In a conveyor roller the bearing's inner ring stands still on a sliding axle. This part fills the space between them. Datum: the ring's outer face, with outward positive.

- Inner ring: bore 12 mm, outside 17.1 mm, from 0 to −8 mm. It must be gripped; the outer ring turns and must not be touched.
- Axle: 8 mm plated steel bar. It slides 12 mm either way and bows slightly under load.
- A spring, 12.1 mm inside, stands on the ring's inner face and must be kept central. The washer at its far end rests at −35 mm and must be stopped at −23 mm.
- The frame's wall is at 8.5 mm. The part takes side thrust against it and leaves 0.75 mm of float.
- A turning cover surrounds the part: 25.5 mm bore from 0 to 2.5 mm, then a 13.7 mm hole to 4.5 mm. Coarse dust must not get past.
- Radial load 250 N. Yearly need 64,000.

Acetal slides well on plated steel without grease, and moulding joins spacer, dust flange, thrust nose and spring guide in one piece with no slides in the tool.

The 12.1 mm shank presses into the ring. The bore is 8.4 mm only over a 6 mm land centred under the balls, and opens at 0.75° both ways, so a bowed axle doesn't pinch the ends. Pressure there is 250 / (8 × 6) = 5.2 MPa.

Outward, a 15.5 mm collar seats on the inner ring alone. Above it a 23.5 mm flange, kept 0.5 mm off the bearing, ends 0.6 mm short of the cover's face and makes a labyrinth. The 12.5 mm nose reaches 7.75 mm, which leaves the 0.75 mm of float.

Inward, a sleeve, 11.6 mm across at its root, centres the spring there with 0.25 mm to spare all round. It ends at −23 mm, where it stops the washer. Its tip tapers to 10.2 mm so that the spring slips on.

The model, in FreeCAD:

```python
"""Axle bush. Carries the inner ring on the axle; its collar seats on the ring at z = 0."""

import math

import FreeCAD as App
import Part
from FreeCAD import Vector

TRACK = 300  # between the webs
TUBE_L = 283
ROLLER_L = 290  # over the rims of the turning caps at its ends
BEARING_BORE = 12
BEARING_W = 8
DRAFT = 0.75  # degrees
SLOPE = math.tan(math.radians(DRAFT))
GRIP = 0.1  # interference on the diameter
LEAD_IN = 1.5
ROOT_R = 0.5
RIM_H = (ROLLER_L - TUBE_L) / 2
BOSS_H = 1
CAP_WALL = 2
END_FLOAT = 1.5  # of a roller between the webs
SEAL_GAP = 0.6  # labyrinth between the standing bush and the turning cap
BUSH_BORE = 8.4  # closes by about 0.1 in the inner ring
BUSH_LAND = 6  # bears under the balls, so that a bowed axle doesn't pinch them
BUSH_NOSE_D = 12.5
BUSH_NOSE_H = (TRACK - END_FLOAT - TUBE_L) / 2
BUSH_COLLAR_D = 15.5  # bears on the inner ring only
BUSH_COLLAR_H = 0.5
BUSH_FLANGE_D = 23.5  # shut in between the bearing and the cap's face
SLEEVE_D, SLEEVE_TIP_D = 11.6, 10.2  # centres the spring and stops the axle
SLEEVE_L = 15

shank = (BEARING_BORE + GRIP) / 2
flange_top = RIM_H + BOSS_H - CAP_WALL - SEAL_GAP
tip = -BEARING_W - SLEEVE_L
land_top, land_foot = (BUSH_LAND - BEARING_W) / 2, (-BUSH_LAND - BEARING_W) / 2

points = [
    (BUSH_BORE / 2 + (BUSH_NOSE_H - land_top) * SLOPE, BUSH_NOSE_H),
    (BUSH_BORE / 2, land_top),
    (BUSH_BORE / 2, land_foot),
    (BUSH_BORE / 2 + (land_foot - tip) * SLOPE, tip),
    (SLEEVE_TIP_D / 2, tip),
    (SLEEVE_D / 2 - SLEEVE_L * SLOPE, tip + LEAD_IN),
    (SLEEVE_D / 2, -BEARING_W),
    (shank, land_foot),
    (shank, 0),
    (BUSH_COLLAR_D / 2, 0),
    (BUSH_COLLAR_D / 2 + ROOT_R, BUSH_COLLAR_H),
    (BUSH_FLANGE_D / 2, BUSH_COLLAR_H),
    (BUSH_FLANGE_D / 2 - flange_top * SLOPE, flange_top),
    (BUSH_NOSE_D / 2, flange_top),
    (BUSH_NOSE_D / 2 - BUSH_NOSE_H * SLOPE, BUSH_NOSE_H),
]
profile = Part.Face(Part.makePolygon([Vector(x, 0, z) for x, z in points + points[:1]]))
bush = profile.revolve(Vector(0, 0, 0), Vector(0, 0, 1), 360)

nose_root = [e for e in bush.Edges
             if isinstance(e.Curve, Part.Circle)
             and abs(e.Curve.Radius - BUSH_NOSE_D / 2) < 1e-4
             and abs(e.Curve.Center.z - flange_top) < 1e-4]
bush = bush.makeFillet(ROOT_R, nose_root)

result = bush
Part.show(result)
```
